The gold face round the eight shades of an eyeshadow palette; brushes and fingertips run over it all day.

- It is glued on a flat tray top, which is the datum (z = 0, centred on the tin).
- Well mouths in the tray: two of 27.56 x 19.06 mm at x = −38.25, six of 22.56 mm square at x = −10.25, 15.25 and 40.75; rows at y = 14.3 and −12.7. All must stay open.
- A grid 0.3 mm high stands on the tray between the wells, 0.77 mm from their mouths, to locate this part.
- Two magnets rise to z = 0.35 near the front edge.
- The tin's rim leaves 107.7 x 61.7 mm clear, less a 3.2 mm bow at the front middle.
- The shut lid's mirror frame comes down to z = 1.8.
- No cut edge may meet a finger; bathroom damp.
- Yearly need: 200,000.

A thin formed plate gives a metal face with hardly any height: 0.2 mm DC01 steel, lacquered gold after piercing.

All its edges turn down to the tray, so no cut edge faces up. The face stands 0.75 mm above the tray. That leaves 0.55 mm beneath it, which clears the magnets by 0.2 mm and the grid by 0.25 mm for glue. Above, about 1 mm remains to the mirror frame.

Round each shade the sheet slopes down at 30 degrees from upright and ends in a narrow flat on the tray. The openings are pierced in that flat after forming, so that forming does not distort them. They are 22.7 mm square and 27.7 x 19.2 mm, which puts the cut edge 0.07 mm behind the mouth of the well. The slopes also fit round the grid and centre the plate. Level with the grid's top the sheet is 0.64 mm from the mouth. The grid stands 0.77 mm from the mouth, which leaves 0.13 mm of play, and the cut edge can overhang a mouth by 0.06 mm. Before this is made, the tray's grid must therefore grow by 0.08 mm on each side that faces a well, to 0.69 mm from the mouths. That will leave 0.05 mm of play and keep the edge behind the mouth.

Even there, the edge stands 0.2 mm above the tray, and a fingertip that dips into a shade rubs its upper corner. The openings are therefore pierced from the face side, so that the burr lies on the tray, and a coining stroke rounds the upper corner before lacquering. The round is 0.04 mm, which the 0.05 mm flat just holds. The fingertip then rubs a lacquered round, not a cut edge.

Outside, it clears the tin's rim by 0.15 mm and follows the bow at the front.

The model, in CadQuery:

```python
"""Deck."""

from math import radians, sqrt, tan
import cadquery as cq

LENGTH = 112.5
WIDTH = 66.5
CORNER_R = 8.5
CURL_R = 1.2
RECESS_DEPTH, RECESS_R, RECESS_BLEND = 3.2, 70, 12
SQUARE, OBLONG = (22, 22), (27, 18.5)
PAN_R = 2
PITCH_X = 25.5
PITCH_Y = 27
ROWS_Y = 0.8
FIELD_L = OBLONG[0] + 3 * PITCH_X
ROWS = (ROWS_Y + PITCH_Y / 2, ROWS_Y - PITCH_Y / 2)
OBLONG_AT = [((OBLONG[0] - FIELD_L) / 2, y) for y in ROWS]
SQUARE_AT = [((FIELD_L - SQUARE[0]) / 2 - k * PITCH_X, y) for y in ROWS for k in (2, 1, 0)]
DECK_SHEET = 0.2
LIP_R = 0.6
LIP_H = 0.75
LIP_DRAFT = 30
OPENING_PLAY = 0.35  # the cut edge of each opening lies on the tray, behind the edge of its well
LIP_LAND = 0.05  # flat on which each opening is pierced, from the face side
LIP_EDGE_R = 0.04  # coined on the upper corner of each opening; it must stay within the flat
DECK_INSET = 2 * CURL_R + 0.15


def outline(inset):
    """Plan of a rim with its thumb recess, moved in by inset."""
    x, y, r = LENGTH / 2 - inset, WIDTH / 2 - inset, CORNER_R - inset
    # centre of the right-hand blend, seen from the centre of the recess
    blend_y = RECESS_R - RECESS_DEPTH + RECESS_BLEND
    blend_x = sqrt((RECESS_R + RECESS_BLEND) ** 2 - blend_y**2)
    # where the blend runs into the recess
    share = (RECESS_R + inset) / (RECESS_R + RECESS_BLEND)
    recess_x = share * blend_x
    recess_y = RECESS_DEPTH - RECESS_R - WIDTH / 2 + share * blend_y
    return (
        cq.Workplane("XY")
        .moveTo(blend_x, -y)
        .lineTo(x - r, -y)
        .tangentArcPoint((x, r - y), relative=False)
        .lineTo(x, y - r)
        .tangentArcPoint((x - r, y), relative=False)
        .lineTo(r - x, y)
        .tangentArcPoint((-x, y - r), relative=False)
        .lineTo(-x, r - y)
        .tangentArcPoint((r - x, -y), relative=False)
        .lineTo(-blend_x, -y)
        .tangentArcPoint((-recess_x, recess_y), relative=False)
        .tangentArcPoint((recess_x, recess_y), relative=False)
        .tangentArcPoint((blend_x, -y), relative=False)
        .close()
    )


def pan_plans(grow):
    """Plans of all eight pans, grown on every side."""
    return (
        cq.Sketch()
        .push(SQUARE_AT)
        .rect(SQUARE[0] + 2 * grow, SQUARE[1] + 2 * grow)
        .reset()
        .push(OBLONG_AT)
        .rect(OBLONG[0] + 2 * grow, OBLONG[1] + 2 * grow)
        .reset()
        .vertices()
        .fillet(PAN_R + grow)
        .reset()
    )


def deck_form(skin):
    """All that lies under the deck's face, less skin: eight shallow pockets and a rounded edge."""
    cove = LIP_R - DECK_SHEET + skin
    foot = OPENING_PLAY + LIP_LAND + cove * tan(radians(90 - LIP_DRAFT) / 2)
    pockets = (
        cq.Workplane("XY", origin=(0, 0, DECK_SHEET))
        .placeSketch(pan_plans(foot))
        .extrude(LIP_H, taper=-LIP_DRAFT)
    )
    return (
        outline(DECK_INSET + skin)
        .extrude(LIP_H)
        .cut(pockets)
        .edges(">Z")
        .fillet(LIP_R - skin)
        .faces("|Z")
        .faces(">Z[1]")
        .edges()
        .fillet(cove)
        .translate((0, 0, -skin))
    )


openings = cq.Workplane("XY").placeSketch(pan_plans(OPENING_PLAY)).extrude(LIP_H)
deck = deck_form(0).cut(deck_form(DECK_SHEET)).cut(openings)
# the openings' walls reach higher than the plate's other upright flats, so their top edges are the ones rounded
deck = deck.faces("#Z").edges(">Z").fillet(LIP_EDGE_R)

result = deck
```
